The motor of a laboratory shaker turns a crank through a round belt. Design the pulley on the motor's shaft. Heights are from the belt's middle plane.

- The belt is a 3 mm elastic cord. The crank's pulley has a pitch diameter of 90 mm.
- The motor is rated 4,000 rpm and 0.0625 N·m. The crank needs 1,200 rpm and 0.15 N·m.
- Shaft: 5 mm across, ending at +12.5 mm. From −2.5 mm upward it has a flat, 2 mm from its axis.
- A fixed plate lies at −5.5 mm. Screw heads on it stand 19 mm from the axis and reach −3.1 mm.
- A moving plate passes at +16.5 mm.
- 3,000 a year.

Speed asks for a pitch diameter of at least 90 × 1,200 / 4,000 = 27 mm, and torque for at most 90 × 0.0625 / 0.15 = 37 mm. I choose 30 mm, which gives 1,333 rpm and 0.19 N·m at the crank.

The pulley is round throughout, so it is turned from 6061-T6 aluminium, with bore and groove on one axis. The groove is 3.3 mm wide with a round floor, and it holds the 3 mm cord 2.5 mm deep. The flanges are 32 mm across, so they turn 3 mm inside the screw heads. The rim is 8 mm wide and stays 1.5 mm above the fixed plate.

A 16 mm hub rises to 11.5 mm, just short of the shaft's end. Its M4 set screw sits at 7.5 mm, clear of the belt and in line with the flat. The hub gives it 5.5 mm of thread. The bore is 5.02 mm.

The part in FreeCAD (millimetres):

```python
"""Motor pulley."""

import FreeCAD as App
import Part
from FreeCAD import Vector

BELT_D = 3
SMALL_D = 30
GROOVE_W, GROOVE_RIM, PULLEY_W, WEIGHT_HUB_D = 3.3, 1, 9, 28
MOTOR_SHAFT = 5
SMALL_HUB_D, SMALL_HUB_H = 16, 7.5


def belt_groove(pitch):
    r = GROOVE_W / 2
    x0 = (pitch - BELT_D) / 2
    x1 = x0 + 3 * GROOVE_W
    bottom = Part.Arc(Vector(x0 + r, 0, r), Vector(x0, 0, 0), Vector(x0 + r, 0, -r)).toShape()
    sides = Part.makePolygon([
        Vector(x0 + r, 0, -r),
        Vector(x1, 0, -r),
        Vector(x1, 0, r),
        Vector(x0 + r, 0, r),
    ])
    profile = Part.Face(Part.Wire([bottom] + sides.Edges))
    return profile.revolve(Vector(0, 0, 0), Vector(0, 0, 1), 360)


def set_screw_hole(z):
    return Part.makeCylinder(4 / 2, WEIGHT_HUB_D / 2 + 1, Vector(0, 0, z), Vector(1, 0, 0))


rim_h = PULLEY_W - 1
hub_h = rim_h / 2 + SMALL_HUB_H

pulley = Part.makeCylinder(SMALL_D / 2 + GROOVE_RIM, rim_h, Vector(0, 0, -rim_h / 2))
pulley = pulley.fuse(Part.makeCylinder(SMALL_HUB_D / 2, hub_h)).removeSplitter()
pulley = pulley.cut(belt_groove(SMALL_D))
pulley = pulley.cut(
    Part.makeCylinder(MOTOR_SHAFT / 2 + 0.01, rim_h / 2 + hub_h + 2, Vector(0, 0, -rim_h / 2 - 1))
)
pulley = pulley.cut(set_screw_hole(SMALL_HUB_H))

result = pulley.removeSplitter()
Part.show(result)
```
